Please design the bridge from which a precision balance's lever hangs. Take the pivot line as datum: x from the middle, y away from the pan, z up.

Two flexures, 6.5 mm wide, hinge at x ±20. Their upper screws, M2.5, are at z 4.6 and their ends at z 7.85; the lowest 1.5 mm above the hinge must stay free. Together they pull down with 5 N.

The bridge lands on an aluminium frame at z 1.5, on two faces from x 14.7 to 30 either side, y 7 to 14. These have M3 threads at (±25.5, 10.5) and slip holes for 2 mm dowels at (±18.5, 10.5). Two more 2 mm pins, at (±14.5, 2.75), must reach down to z -4.15 to catch the lever, whose top is at z -1.5. An M3 stud on the lever rises at (0, 10.5), moves about 0.1 mm and carries a weight from z 10.7 up. In front, the lever's nose comes within 0.8 mm of y 0.

3,000 a year, used indoors.

This part places the pivots and the lever's stop pins relative to the frame. A plain block does it, so I saw it from aluminium flat bar, 60 x 14 mm. It expands with the aluminium frame, so warmth doesn't strain the dowels.

The bar is 6.35 mm thick. That is just the flexures' clamped length, from 1.5 to 7.85 mm above the hinge, so they are held right up to their ends. Only their seat, the front face, has to be milled; its two M2.5 threads are cut in the same set-up. The screws have 0.1 mm of play all round in the flexures' holes, so it is this one flat face and its straight lower edge that keep the pivots in line.

Four holes are reamed to 1.99 mm and grip the 2 mm pins. With 12 mm pins flush on top, 5.65 mm stand out below: two enter the frame and two reach into the lever.

The screws pass through 3.4 mm holes. The weight's stud has a 4.5 mm hole, 0.75 mm clear all round, so it can't touch as the lever swings.

The part in OpenSCAD (millimetres):

```openscad
// Yoke. The brief's datum, the pivot line, lies at y = 17, z = 48.5 here.

$fn = 96;
eps = 0.01;

FLEX_HOLE = 4.6;
FLEX_FREE = 1.5;
PIVOT_Y = 17;
PIVOT_X = 20;
PIVOT_Z = 48.5;
CELL_X = 30;
FRONT_WALL = [24, 31];
LEVER_STOPS = [for (s = [-1, 1]) [s * 14.5, 19.75]];
YOKE_DOWELS = [for (s = [-1, 1]) [s * 18.5, 27.5]];
DOWEL_D = 2;
DOWEL_TIGHT = 0.01;  // the holes that grip stop pins and dowels (ISO 2338 m6) are reamed so far under size
WEIGHT_Y = 27.5;
YOKE_T = 6.35;
YOKE_HOLES = [[-25.5, 27.5], [25.5, 27.5]];
YOKE_Z = PIVOT_Z + FLEX_FREE;

// A hole up along z from the origin, open at the bottom.
module bore(d, depth, point = false) {
    translate([0, 0, -eps])
        cylinder(d = d, h = depth + eps);
    if (point)
        translate([0, 0, depth])
            cylinder(r1 = d / 2, r2 = 0, h = 0.3 * d);
}

TAP_DRILL = 2.05;  // for M2.5

// A blind thread, drilled 2 mm deeper.
module tapped(size, depth) {
    bore(size, depth);
    bore(TAP_DRILL, depth + 2, point = true);
}

module through(places, d) {
    for (at = places)
        translate([at[0], at[1], YOKE_Z])
            bore(d, YOKE_T + eps);
}

difference() {
    translate([-CELL_X, PIVOT_Y, YOKE_Z])
        cube([2 * CELL_X, FRONT_WALL[1] - PIVOT_Y, YOKE_T]);

    through(YOKE_HOLES, 3.4);
    through([[0, WEIGHT_Y]], 4.5);

    for (s = [-1, 1])
        translate([s * PIVOT_X, PIVOT_Y, PIVOT_Z + FLEX_HOLE])
            rotate([-90, 0, 0])
                tapped(2.5, 5);

    through(concat(LEVER_STOPS, YOKE_DOWELS), DOWEL_D - DOWEL_TIGHT);
}
```
